The front of a control cabinet is open between two side flanges of 2.28 mm sheet, 383.7 mm apart. A screwed-on door closes it with a foam seal 16 mm wide, squeezed from 3 to 2 mm. Above and below the opening the seal has nothing to press against; a piece is needed at both places, flush with the flanges' front and meeting the cabinet's floor or roof. The flanges have door screws 206 mm either side of the middle. Heavy units are lifted out over the lower piece, so it may stand no more than 20 mm high. The door's screws are M5, driven from outside. Dusty, splashed hall; 800 a year.

The seal asks for a flat land all round, and the units behind it ask for as little height as possible. So the piece is exactly as high as the foam is wide, 16 mm. It fills the opening from flange to flange, 383.7 mm, and is welded in.

I use the flanges' own sheet thickness, 2.28 mm, so that the backs line up as well as the fronts. The part is a laser-cut rectangle of S235 without a bend, coated after welding.

Foam lifts between screws that are far apart, so the door is also drawn down along this edge. Three 6.4 mm holes, at the middle and 120 mm either side, take M5 clinch nuts. The outer ones stand 86 mm from the line of the flanges' screws. In a 16 mm strip each hole leaves 4.8 mm above and below.

CAD program (build123d, mm):

```python
"""Door sill. Welded in above and below the opening, so that the gasket has a land all round."""

from build123d import *

SHEET = 2.28
X, Y, Z = Vector(1, 0, 0), Vector(0, 1, 0), Vector(0, 0, 1)
CABINET_W = 450


def plane(at=(0, 0, 0), out=Z, x=None):
    out = Vector(out).normalized()
    x = Vector(x) if x is not None else Y if abs(out.X) > 0.9 else X
    return Plane(Vector(at), x_dir=x - out * x.dot(out), z_dir=out)


def rod(at, way, d, length):
    return Solid.make_cylinder(d / 2, length, plane(at, way))


def remove(*tools):
    add(list(tools), mode=Mode.SUBTRACT)


def pierce(points, out, d, reach=8):
    """Holes that the laser cuts in the blank."""
    remove(*[rod(Vector(p) - Vector(out) * reach, out, d, 2 * reach) for p in points])


WALL_X = CABINET_W / 2 - SHEET
SILL_H = 16
DOOR_FLANGE = 32
SILL_HOLES = [X * x for x in (-120, 0, 120)]

with BuildPart() as sill:
    with BuildSketch():
        Rectangle(2 * (WALL_X - DOOR_FLANGE) + SHEET, SILL_H)
    extrude(amount=SHEET)
    pierce(SILL_HOLES, Z, 6.4)  # for M5 clinch nuts

result = sill.part
```
